A 2.8 kg servo motor in a robot's base drives a belt, and this plate hangs it from two cast rails and lets the belt be tightened by moving the motor 3 mm along x. With the datum on the motor shaft, the motor has a Ø70 pilot 2.5 mm high, an 8 mm flange and four clearance holes for M6 on Ø90 at 45°; it comes up from below. The rails' flat undersides cover x = ±34 from |y| = 38.5 to 53 and have M5 threads at x = ±28, y = ±44.5, while a cable bracket needs two M4 threads at x = 48, y = ±7. The belt pulls along +x with up to 120 N of working load, indoors; 500 plates are needed a year.

Everything here lies in one plane, so a flat laser-cut plate does it, with the threads tapped in a jig. I choose S235 with zinc: steel holds threads well in a thin plate, and the room is dry.

The thickness is 6 mm, which gives the M6 motor screws one diameter of thread without nuts. A 70.2 mm hole takes the pilot. The four rail holes are slots 5.5 mm wide with 3 mm of travel along x, so the plate slides with the motor on it and is then clamped.

The outline is 96 × 104 mm with 8 mm corners. It is shifted 6 mm toward +x, which leaves 6 mm of plate beyond the centres of the bracket's threads. Across y it ends at ±52, inside the rails' flats, with 4.75 mm of steel outside each slot.

CAD program (OpenSCAD, mm):

```openscad
// J1 motor plate.

$fn = 96;

MOTOR_PILOT = 70;
MOTOR_CIRCLE = 90;
MOTOR_THREAD = 6;
MOTOR_SCREWS = 4;
BELT_PITCH = 5;
BELT_LENGTH = 340;
BELT_TEETH = 40;
J1_PLATE = 6;
SLOT_TRAVEL = 3;
SLOT_WIDTH = 5.5;
MOTOR1_X = -(BELT_LENGTH - BELT_TEETH * BELT_PITCH) / 2;
PLATE1 = [96, 104];
PLATE1_R = 8;
PLATE1_X = 6;
PLATE1_SLOTS = [56, 89];
ANCHOR_X = -15;  // where the J1 anchor's bend begins
ANCHOR_SCREWS = [[-7, -7], [-7, 7]];
ANCHOR_THREAD = 4;

// A rectangle with round corners.
module oblong(size, r, x = 0) {
    translate([x, 0])
        offset(r = r)
            square([size[0] - 2 * r, size[1] - 2 * r], center = true);
}

module slot(travel, width) {
    hull()
        for (s = [-1, 1])
            translate([s * travel / 2, 0])
                circle(d = width);
}

module motor_screws() {
    for (k = [0 : MOTOR_SCREWS - 1])
        rotate(45 + 360 * k / MOTOR_SCREWS)
            translate([MOTOR_CIRCLE / 2, 0])
                circle(d = MOTOR_THREAD);
}

module anchor_threads() {
    for (p = ANCHOR_SCREWS)
        translate([ANCHOR_X - MOTOR1_X + p[0], p[1]])
            circle(d = ANCHOR_THREAD);
}

module plate_slots() {
    for (a = [-1, 1], b = [-1, 1])
        translate([a * PLATE1_SLOTS[0] / 2, b * PLATE1_SLOTS[1] / 2])
            slot(SLOT_TRAVEL, SLOT_WIDTH);
}

linear_extrude(height = J1_PLATE)
    difference() {
        oblong(PLATE1, PLATE1_R, PLATE1_X);
        circle(d = MOTOR_PILOT + 0.2, $fn = 192);
        motor_screws();
        anchor_threads();
        plate_slots();
    }
```
